This piece shuts the rear of a lens barrel and keeps a camera module seated in it. Datum: the barrel's rear end and its axis, in mm. The camera's square back, 8.5 wide, lies 1.0 below the datum. A foam pad, 8 × 8 and 1.5 thick, goes between and must be squeezed to 1.0; allow 5 N for it. Two bosses, 3.9 across, end at the datum 7.3 to either side of the axis, with cored holes 4.2 deep for 1.7 mm tapping screws. The camera's flat cable leaves through a slot on one of the other sides, below the datum, and comes down again 5.7 behind it; stay clear of that, screw heads included. Nothing moves, and it stays dry. Count on 50,000 a year.

With the pad's squeeze fixed by the barrel's end, the cap only has to be flat and stiff. It is a plain ABS moulding, formed wholly in one mould half.

It is 1.1 mm thick. Between screws 14.6 mm apart, 5 N in the middle gives 18 N·mm; over 8.8 × 1.1² / 6 = 1.8 mm³ that is 10 MPa. It bows by about 0.15 mm at most, and the foam makes that up.

The outline is an octagon, 19 mm long and 8.8 mm high. It covers the camera's 8.5 mm back and narrows toward the screws, where only the bosses need cover. The two holes are 1.9 mm. A 4.5 mm screw then has 3.4 mm of thread in the boss and does not reach the bottom of its hole. Cap and screw heads together stand about 2.5 mm behind the barrel, clear of the returning cable.

The model, in build123d:

```python
"""Camera cap."""

import math
from build123d import *

DRAFT = 0.6  # default of peg; the cap's own edges and holes, only 1.1 deep, have none
SMALL_SCREW = (1.7, 4.5)
CAP_SCREW_X, CAP_T = 7.3, 1.1


def tan(degrees):
    return math.tan(math.radians(degrees))


def peg(d, z0, z1, mode=Mode.ADD, draft=DRAFT):
    """A round post or cored hole, d across at z0, that narrows toward z1."""
    radii = (d / 2, d / 2 - abs(z1 - z0) * tan(draft))
    with Locations((0, 0, (z0 + z1) / 2)):
        if draft:
            Cone(*(radii if z1 > z0 else radii[::-1]), abs(z1 - z0), mode=mode)
        else:
            Cylinder(d / 2, abs(z1 - z0), mode=mode)


def bore(d, z0, z1):
    peg(d, z0, z1, Mode.SUBTRACT, 0)


def rounded(corners, plane=Plane.XY):
    """A sketch through corners (u, v) or (u, v, radius)."""
    with BuildSketch(plane) as outline:
        turn = sum(a[0] * b[1] - a[1] * b[0] for a, b in zip(corners, [*corners[1:], corners[0]]))
        Polygon(*[c[:2] for c in (corners if turn > 0 else corners[::-1])], align=None)
        for u, v, radius in (c for c in corners if len(c) == 3):
            fillet(outline.vertices().sort_by_distance((u, v, 0))[0], radius)
    return outline.sketch


def both_sides(corners):
    """The corners for u > 0, followed by their mirror images."""
    return [*corners, *[(-c[0], *c[1:]) for c in corners[::-1]]]


def above_and_below(corners):
    """The corners for v > 0, followed by their mirror images."""
    return [*corners, *[(c[0], -c[1], *c[2:]) for c in corners[::-1]]]


with BuildPart() as cap:
    extrude(rounded(above_and_below(both_sides([(CAP_SCREW_X + 2.2, 2.2, 1.5), (4.5, 4.4, 1.5)]))), amount=CAP_T)
    with Locations((-CAP_SCREW_X, 0), (CAP_SCREW_X, 0)):
        bore(SMALL_SCREW[0] + 0.2, 0, CAP_T)

result = cap.part
```
